- Fixed counter-face of a spring-applied holding brake in a servo motor.
- Datum: its rubbing face, on the brake's axis.
- A friction disc presses on that face with 545 N, on a ring from 59 to 73 mm, and passes up to 7.2 N m into it.
- The disc's collar, 50 mm across, turns inside the plate and reaches 3 mm in front of the datum.
- Three spacer sleeves, 7 mm across, stand against the same face on an 81 mm circle, at 0°, 120° and 240°. M4 screws from the front clamp the plate to them.
- Room: a 91 mm housing bore; a socket lies 4.7 mm in front of the datum.
- The air gap is only 0.2 mm, so flatness counts. Warm, with lining dust.
- 20,000 a year.

The rubbing face and the sleeves' seats share one plane, so a flat ring ground on both sides gives the accuracy that a 0.2 mm gap needs. I blank it from 4 mm S235 strip and grind it to 3.8 mm, which leaves 0.9 mm to the socket.

The bore is 53 mm, 1.5 mm clear of the turning collar. The outside is 89 mm, so the sleeves' whole ends are supported and 1 mm stays free in the housing.

Between two screws the ring works as a beam 18 mm wide over a 70 mm span. A third of the spring force gives 182 × 70 / 8 = 1590 N mm, about 37 MPa, which is little for this steel.

The 4.5 mm screw holes leave only 1.75 mm to the rim. Piercing through 4 mm strip would bulge that, so they are drilled. The ground faces stay bright, since a coating would alter their friction and the plate's thickness.

CAD program (build123d, mm):

```python
"""Brake plate. Its front face lies on z = 0, and the rubbing face, the brief's datum, on z = 3.8."""

import math
from build123d import *

BRAKE_D = 89
BRAKE_PCD = 81
PLATE_T = 3.8
PLATE_BORE = 53
CLEAR = {3: 3.4, 4: 4.5, 5: 5.5}  # clearance holes


def polar(radius, degrees):
    return radius * math.cos(math.radians(degrees)), radius * math.sin(math.radians(degrees))


def circle_of(diameter, count, start=0):
    return [polar(diameter / 2, start + 360 * k / count) for k in range(count)]


BRAKE_SCREWS = circle_of(BRAKE_PCD, 3)
outside = BRAKE_D
bore = PLATE_BORE
thickness = PLATE_T
holes = BRAKE_SCREWS
hole = CLEAR[4]

with BuildPart() as plate:
    with BuildSketch():
        Circle(outside / 2)
        Circle(bore / 2, mode=Mode.SUBTRACT)
        with Locations(*holes):
            Circle(hole / 2, mode=Mode.SUBTRACT)
    extrude(amount=thickness)

result = plate.part
```
